- A mast guide roller sits on a fixed pin that enters from outside through a steel channel's web. This part keeps the roller off the web.
- Pin: 34.96 mm.
- The gap between the web and the roller bearing's inner ring is 5.3 mm.
- The inner ring's end face runs from 35 to about 47 mm in diameter. The outer ring beside it turns and must not be touched.
- The roller's radial load goes into the pin. Side thrust goes into a separate pad, so only light end forces arrive here.
- The part is held in the gap by hand while the pin is pushed through.
- Greasy, indoors; 200 a year.

This is a plain ring, 5.3 mm long to fill the gap. Its outside diameter is 45 mm: it covers most of the inner ring's face and ends about 1 mm short of that ring's edge, so it cannot rub on the turning outer ring.

The bore is 35.2 mm, 0.24 mm over the pin. It has no centring to do, and the play lets the pin find its way while someone holds the ring in place. Chamfers of 0.5 mm on all four edges lead the pin in from either side, so the ring cannot be fitted the wrong way round.

I turn it from C45 bar. The end forces are light and would allow a softer steel, but the faces should not bruise under the bearing ring. Blackening and the mast's grease are enough against rust.

The part in OpenSCAD (millimetres):

```openscad
// Top roller spacer.

$fn = 96;

SHIM = 2;
RAIL_WALL = 12.7;
OUTER_Y = 330;
INNER_Y = 275.7;
TOP_ROLLER = [35, 72, 29];
SIDE_PLAY = 0.3;
PAD = [44, 5];
PAD_STACK = SIDE_PLAY + PAD[1] + SHIM;
TOP_ROLLER_Y = INNER_Y + PAD_STACK;
TOP_SPACER_D = 45;
CHAMFER = 0.5;

bore = TOP_ROLLER[0] + 0.2;
length = OUTER_Y - RAIL_WALL - TOP_ROLLER_Y - TOP_ROLLER[2];

// A round piece with a bore, all four rims chamfered by c.
module turned(bore, d, length, c) {
    ri = bore / 2;
    ro = d / 2;
    rotate_extrude()
        polygon([
            [ri + c, 0], [ro - c, 0],
            [ro, c], [ro, length - c],
            [ro - c, length], [ri + c, length],
            [ri, length - c], [ri, c]
        ]);
}

turned(bore, TOP_SPACER_D, length, CHAMFER);
```
